- Lets the eye at the top of a cylinder turn about the rod's axis, while push and pull pass through.
- Datum: the rod's end face, with heights toward the eye.
- Rod: 35 mm outside with a 0.8 mm chamfer, threaded M30 × 1.5 inside, 23 mm deep.
- The eye's stem is 15 mm and turns in a bronze bush, 19 mm outside and 20 mm long.
- Two needle thrust bearings, 15 × 28 × 4 mm, take the axial load. One sits under the eye's shoulder, which is at 6.5 mm. The other starts 20 mm inside the rod and bears outward.
- Load: 11 kN push, 6.6 kN pull.
- It is tightened to 35 N m with a spanner.
- 360 a year.

Push is the larger load, so it should not depend on a thread. A 35 mm flange, 6 mm high, sits on the rod's end and passes the push straight into it: 11 kN on the 160 mm² left by the rod's chamfer, its thread and the spanner flats is 69 N/mm² of pressure, which C45 bears easily. Only the 6.6 kN pull goes through the M30 thread, which is 17 mm long. A 3 mm relief under the flange lets it seat fully.

The flange has a recess of 28.6 mm, 3.5 mm deep, that holds the outer thrust bearing under the eye's shoulder with 0.3 mm of room all round; the stem centres the bearing. The sleeve's inner end, 20 mm down, is the face for the other bearing.

All of this is turned, with thread and bush seat in one chucking so that the stem runs true to the rod. Two flats, 32 mm across, take the spanner. It must be a thin one, 6 mm at most, as the eye is already on the sleeve and leaves only 6.5 mm above the rod's end.

CAD program (CadQuery, mm):

```python
"""Swivel sleeve."""

import math
import cadquery as cq

LEAD_IN = 0.5
ROD_D = 35
SLEEVE_THREAD, SLEEVE_L, SLEEVE_FLANGE, SLEEVE_FLATS, SLEEVE_RELIEF = (30, 1.5), 20, 6, 32, (27.6, 3)
SWIVEL_BUSH = (15, 19, 20)
THRUST_Z = 2.5
THRUST_ROOM = 28.6


def broken(points):
    """An outline whose corners (a, b, size) are chamfered by that size."""
    out = []
    for k, p in enumerate(points):
        if len(p) == 2:
            out.append(p)
            continue
        for q in (points[k - 1], points[(k + 1) % len(points)]):
            f = p[2] / math.dist(p[:2], q[:2])
            out.append((p[0] + (q[0] - p[0]) * f, p[1] + (q[1] - p[1]) * f))
    return out


def half(points):
    """The half section of a round piece, as (diameter, z, chamfer)."""
    return cq.Workplane("XZ").polyline(broken([(p[0] / 2, *p[1:]) for p in points])).close()


def flats(across, z0, z1):
    return (
        cq.Workplane("XY", origin=(0, 0, z0))
        .rarray(across + 20, 1, 2, 1)
        .rect(20, 80)
        .extrude(z1 - z0)
    )


SLEEVE_OUT = [(SLEEVE_THREAD[0], -SLEEVE_L, 1), (SLEEVE_THREAD[0], -SLEEVE_RELIEF[1]), (SLEEVE_RELIEF[0], -SLEEVE_RELIEF[1]), (SLEEVE_RELIEF[0], 0),
              (ROD_D, 0), (ROD_D, SLEEVE_FLANGE, 0.5)]
SLEEVE_IN = [(THRUST_ROOM, SLEEVE_FLANGE), (THRUST_ROOM, THRUST_Z), (SWIVEL_BUSH[1], THRUST_Z, LEAD_IN), (SWIVEL_BUSH[1], -SLEEVE_L)]

sleeve = (
    half(SLEEVE_OUT + SLEEVE_IN)
    .revolve(360, (0, 0, 0), (0, 1, 0))
    .cut(flats(SLEEVE_FLATS, 0, SLEEVE_FLANGE))
)

result = sleeve
```
